A drone's fixed arm is a thin-walled aluminium tube of 16 mm, held between two hub plates 22 mm apart. At each support two clamp halves face each other round the tube, and you design one half. Its back lies on a plate, 11 mm from the tube's axis. Two M2.5 screws pass through both plates and both halves, 11 mm to either side of that axis. A 2 mm spring pin, on the axis line, holds the half on its plate during assembly; in some places a longer pin goes on into the tube. In a hard landing the tube presses on the half with 340 N. It must also stop the tube from turning. We need 12,000 a year.

The half has to squeeze a thin tube evenly and stand firmly on a plate. It is milled in outline from 6061-T6, 5 mm thick along the tube and 27 mm wide, then drilled in a jig so that the screws line up through both halves.

The bore has the tube's own 16 mm. Each half stops 0.2 mm short of the middle, which leaves a 0.4 mm gap: the screws then close on the tube and not on metal. A shallow hollow in the back, 12 mm wide and 0.6 mm deep, makes the half stand on its two ends, right under the screws.

Screw holes are 2.6 mm, and leave 1.7 mm of metal toward the bore. The 2 mm pin hole goes through the 2.4 mm floor, so a short or a long pin fits the same part.

The part in build123d (millimetres):

```python
"""Clamp half."""

from build123d import *

TUBE_D = 16
LEAD_IN = 0.5
GAP = 22  # between the hub's two main plates
CLAMP_W, CLAMP_T, CLAMP_BOLTS, CLAMP_HOLE = 27, 5, 22, 2.6
CLAMP_SPLIT = 0.4  # left open, so that the screws squeeze the tube
CLAMP_RELIEF_W, CLAMP_RELIEF = 12, 0.6
DOWEL_D = 2


def clamp_outline():
    """Half a clamp, seen along the tube; its back lies on a main plate."""
    with BuildSketch() as shape:
        with Locations((0, -CLAMP_SPLIT / 2)):
            Rectangle(CLAMP_W, (GAP - CLAMP_SPLIT) / 2, align=(Align.CENTER, Align.MAX))
        fillet(shape.vertices(), LEAD_IN)
        Circle(TUBE_D / 2, mode=Mode.SUBTRACT)
        relief_r = (CLAMP_RELIEF_W**2 / 4 + CLAMP_RELIEF**2) / (2 * CLAMP_RELIEF)
        with Locations((0, CLAMP_RELIEF - GAP / 2 - relief_r)):
            Circle(relief_r, mode=Mode.SUBTRACT)
    return shape.sketch


with BuildPart() as clamp:
    extrude(clamp_outline(), amount=CLAMP_T / 2, both=True)
    with Locations(Plane.XZ), GridLocations(CLAMP_BOLTS, 0, 2, 1):
        Hole(CLAMP_HOLE / 2)
    with Locations(Plane.XZ):
        Hole(DOWEL_D / 2)

result = clamp.part
```
